- Front half of the roof skin of an open-sided passenger cart. It keeps rain, snow and sun off the front rows.
- Datum: front axle x = 0 (rearward positive), centreline y = 0, road z = 0; mm.
- It is bonded to 50 mm round pads at y ±280: level ones at x 1,560 and 1,065 with their tops at z 1,866, and a pair at x 573, z 1,815 that tilts 13 degrees forward.
- The rear roof panel meets it at x 1,560, over the pads, with a glued joint.
- Side curtains hang from a track; their heads reach y ±602 at z 1,790.
- A camera housing is glued on top at the front. Its lead comes through at x 420, y -60.
- Overall height at most 2,100.
- 100 a year.

A skin 1.3 m long and 1.25 m wide, 100 times a year, is a vacuum-forming job. I use 4 mm ASA, as it lives in the sun.

The pads set the shape. The middle is level back to the joint, and from x 1,020 forward the roof curves down on a 2,000 mm radius, so its underside meets the tilted front pads squarely. A strip about 660 mm wide is sunk 10 mm below the crown, which reaches z 1,880. The steps along that strip stiffen the sheet between supports.

The sides come down past the curtain heads with about 10 mm to spare, so water drips outside the fabric. They lean 3 degrees for release from the tool, with a 60 mm shoulder.

The rear edge is trimmed 0.1 mm short of x 1,560. That is half of a 0.2 mm glue line. The two pads back only 100 mm of a joint about 1,235 mm wide; with them alone, the rest would be a bare butt joint on a 4 mm edge, which can crack and let rain in. So strips of 4 mm ASA, 50 mm wide, are glued under both panels along the joint, between the pads and outside them. They go on this panel first, after trimming, and stand out 25 mm behind the joint for the rear panel to lie on; the model shows them as one with the skin. They stop 5 mm short of each pad, and glue fills those gaps. The outer ones are bent hot to fit the underside of the step and the shoulder, as flat strip would spring off. They run down to the lower edge and still clear the curtain heads by 7 mm. One 20 mm hole passes the camera's lead.

The model, in CadQuery:

```python
"""Front roof."""

import math
import cadquery as cq

SKIN = 4  # wall of formed and rotomoulded panels


def outline(corners, grow=0):
    """A sketch through corners (u, v) or (u, v, radius), grown or shrunk all round."""
    face = cq.Face.makeFromWires(cq.Wire.makePolygon([cq.Vector(*c[:2]) for c in corners], close=True))
    for u, v, *radius in corners:
        if radius:
            corner = min(face.Vertices(), key=lambda p: math.dist(p.toTuple()[:2], (u, v)))
            face = face.fillet2D(radius[0], [corner])
    wire = face.outerWire()
    if grow:
        wire = wire.offset2D(grow, "intersection")[0]
    return cq.Sketch().face(wire)


def mirrored(corners):
    """Corners, and their images across the first axis."""
    return corners + [(u, -v, *r) for u, v, *r in reversed(corners) if v]


def border(faces):
    """The edges round a patch of faces."""
    edges = [e for f in faces for e in f.Edges()]
    return [e for e in edges if sum(e.isSame(other) for other in edges) == 1]


def across(corners, y0, y1):
    """An outline in side view, from y0 to y1."""
    return cq.Workplane("XZ", origin=(0, y1, 0)).placeSketch(outline(corners)).extrude(y1 - y0)


ROOF_TOP, ROOF_EDGE_Z = 1880, 1775
REAR_PILLAR_X = 3045
ROOF_FRONT, ROOF_REAR, ROOF_HALF, ROOF_SHOULDER = 232, 3285, 626, 60
ROOF_KNEE_X, ROOF_DROOP = 1020, 2000  # where the roof starts to curve down, and its radius
ROOF_RECESS = (330, 10)  # half width and depth of the sunken middle
BOND_LINE = 0.2
ROOF_EDGE = [(100, 1682), (300, 1682, 20), (378, 1645, 20), (640, ROOF_EDGE_Z, 1150), (3400, ROOF_EDGE_Z),
             (3400, 1500), (100, 1500)]


def roof_sweep(section, inset):
    """A section (y, z) drawn along the roof and down its curved front."""

    def droop(angle):
        a = math.radians(angle)
        return ROOF_KNEE_X - ROOF_DROOP * math.sin(a), ROOF_TOP - ROOF_DROOP * (1 - math.cos(a))

    path = (
        cq.Workplane("XZ")
        .moveTo(ROOF_REAR + 50, ROOF_TOP)
        .lineTo(ROOF_KNEE_X, ROOF_TOP)
        .threePointArc(droop(16), droop(32))
    )
    return (
        cq.Workplane("YZ", origin=(ROOF_REAR + 50, 0, 0))
        .placeSketch(outline(section, -inset))
        .sweep(path, transition="transformed")
    )


def roof_plan(inset, shrink=0):
    """The roof in plan, with every side moved inward by shrink."""
    front, rear, side = ROOF_FRONT + inset, ROOF_REAR - inset, ROOF_HALF - inset
    nose = front - 22
    slope = (front + 40 - inset / 10 - nose) / side
    nose += shrink * math.hypot(1, slope)
    side -= shrink
    return outline(mirrored([
        (nose, 0, 4500 - shrink),
        (nose + slope * side, side, 85 - inset - shrink),
        (rear - shrink, side, 200 - inset - shrink),
    ]))


def roof_form(inset):
    half, depth = ROOF_RECESS
    crown = [(700, 1400), (700, ROOF_TOP - 24), (560, ROOF_TOP, 1200), (half + 50, ROOF_TOP, 200), (half - 15, ROOF_TOP - depth, 200)]
    crown += [(-y, z, *r) for y, z, *r in reversed(crown)]
    z0, z1 = 1620, ROOF_TOP + 20
    top = roof_plan(inset, (z1 - z0) * math.tan(math.radians(3)))
    form = (
        cq.Workplane("XY", origin=(0, 0, z0))
        .placeSketch(roof_plan(inset), top.moved(cq.Location(cq.Vector(0, 0, z1 - z0))))
        .loft(ruled=True)
        .intersect(roof_sweep(crown, inset))
    )
    upper = [f for f in form.faces().vals() if f.BoundingBox().zmin > 1650]
    return form.newObject(border(upper)).fillet(ROOF_SHOULDER - inset)


POD_LEAD_AT = (420, -60, 1778)
JOINT_STRIP = (50, 250, 310)  # backing of the rear joint: width; gap for each pad, from and to
BOW_X = [REAR_PILLAR_X - 495 * k for k in range(5)]


def joint_strips(underside):
    """Strips of the same sheet that follow the underside along the rear joint, with gaps for the pads."""
    width, y0, y1 = JOINT_STRIP
    front, rear = BOW_X[3] - width / 2, BOW_X[3] + width / 2
    side = [(front, ROOF_EDGE_Z), (rear, ROOF_EDGE_Z), (rear, ROOF_TOP), (front, ROOF_TOP)]
    return (
        underside.intersect(across(side, -700, 700))
        .cut(roof_form(2 * SKIN))
        .cut(across(side, y0, y1))
        .cut(across(side, -y1, -y0))
    )


def make_roof():
    underside = roof_form(SKIN)
    lead = cq.Workplane("XY", origin=POD_LEAD_AT).circle(20 / 2).extrude(20, both=True)
    joint = cq.Workplane("YZ", origin=(BOW_X[3] - BOND_LINE / 2, 0, 0))
    return (
        roof_form(0)
        .cut(across(ROOF_EDGE, -700, 700))
        .cut(underside)
        .cut(lead)  # camera lead
        # two panels meet over a bow, as the roof is longer than the router's table
        .cut(joint.rect(4000, 4000).extrude(2000))
        .union(joint_strips(underside))  # glued on after trimming; the rear panel lies on their rear half
    )


result = make_roof()
```
